Eight gas channels in a steel manifold open at its front face so that they can be flushed, and each opening needs a removable closure; that makes 1,600 a year. From the front face, the hole is 12.3 mm wide to a depth of 2.3 mm, then M10 × 0.75 to a depth of 9.8 mm, and plain from there to a flat floor at 11 mm, with the 3.5 mm channel in its centre. A tube fitting turned by a spanner sits 14 mm above, so nothing may stand out from the face. The closure holds vacuum and up to 1.33 bar of dry gas, and is opened with a plain screwdriver.

Sealing happens at the floor, close to the channel, so that no thread lies in the gas. The plug's 6.3 mm nose stops metal to metal there and carries an O-ring of 1 mm cord, squeezed to 0.75 mm. The stop fixes the squeeze, however hard the screwdriver is turned.

It is turned from 316L, passivated and cleaned, because its nose is wetted. The manifold is 316L too, and dry threads of that pair can gall and seize, so the thread is fitted with PFPE grease, which the O-ring keeps out of the gas. The thread runs from 9.1 to 3.3 mm deep, more than seven pitches, though 1.33 bar pushes with only a few newtons; a plain length below it keeps clear of the tap's run-out.

The 12 mm head is 2 mm thick and ends flush with the face. It stays 0.3 mm above the step in the hole, so it cannot stop the nose from seating. A slot of 8 × 1.6 mm, 1.5 mm deep, is closed at both ends, which keeps the screwdriver from sliding onto the face.

CAD program (build123d, mm):

```python
"""Plug."""

from build123d import *

PILOT_L = 1.9
RELIEF_L = 1.3
UNDERCUT = 1
BREAK = 0.3
GLAND = 0.75
RING_UNDER, STRETCH = 4, 0.3  # a foot's O-ring is so much smaller than its thread, and clings to its nose
PLUG_HEAD_D = 12
PLUG_SLOT_L = 8
PLUG_SLOT_W = 1.6
PLUG_D, PLUG_DEPTH, PLUG_HEAD_H, PLUG_SLOT_H = 10, 11, 2, 1.5


def thread(d, start, end, under=UNDERCUT):
    """Outline of a male thread, chamfered to its root at both ends."""
    return [(d - under, start), (d, start + under / 2), (d, end - under / 2), (d - under, end)]


def foot(d, depth, end=0):
    """Outline of a threaded foot: its nose stops on the pocket's floor and carries the O-ring, so the thread stays in air."""
    nose = d - RING_UNDER + STRETCH
    return [(nose, -depth), (nose, GLAND - depth), (d - UNDERCUT, GLAND - depth), *thread(d, PILOT_L - depth, end)]


def collar(d, start, end, edge=BREAK):
    """Outline of a plain diameter with both edges broken."""
    return thread(d, start, end, 2 * edge)


PLUG_LINE = [*foot(PLUG_D, PLUG_DEPTH, -PLUG_HEAD_H - RELIEF_L), (PLUG_D - UNDERCUT, -PLUG_HEAD_H), *collar(PLUG_HEAD_D, -PLUG_HEAD_H, 0)]


def section(line):
    """The half section between an outline and the z axis."""
    with BuildSketch(Plane.XZ) as sketch:
        Polygon((0, line[0][1]), *[(d / 2, z) for d, z in line], (0, line[-1][1]), align=None)
    return sketch.sketch


with BuildPart() as plug:
    revolve(section(PLUG_LINE), Axis.Z)
    with BuildSketch():
        SlotOverall(PLUG_SLOT_L, PLUG_SLOT_W)
    extrude(amount=-PLUG_SLOT_H, mode=Mode.SUBTRACT)

result = plug.part
```
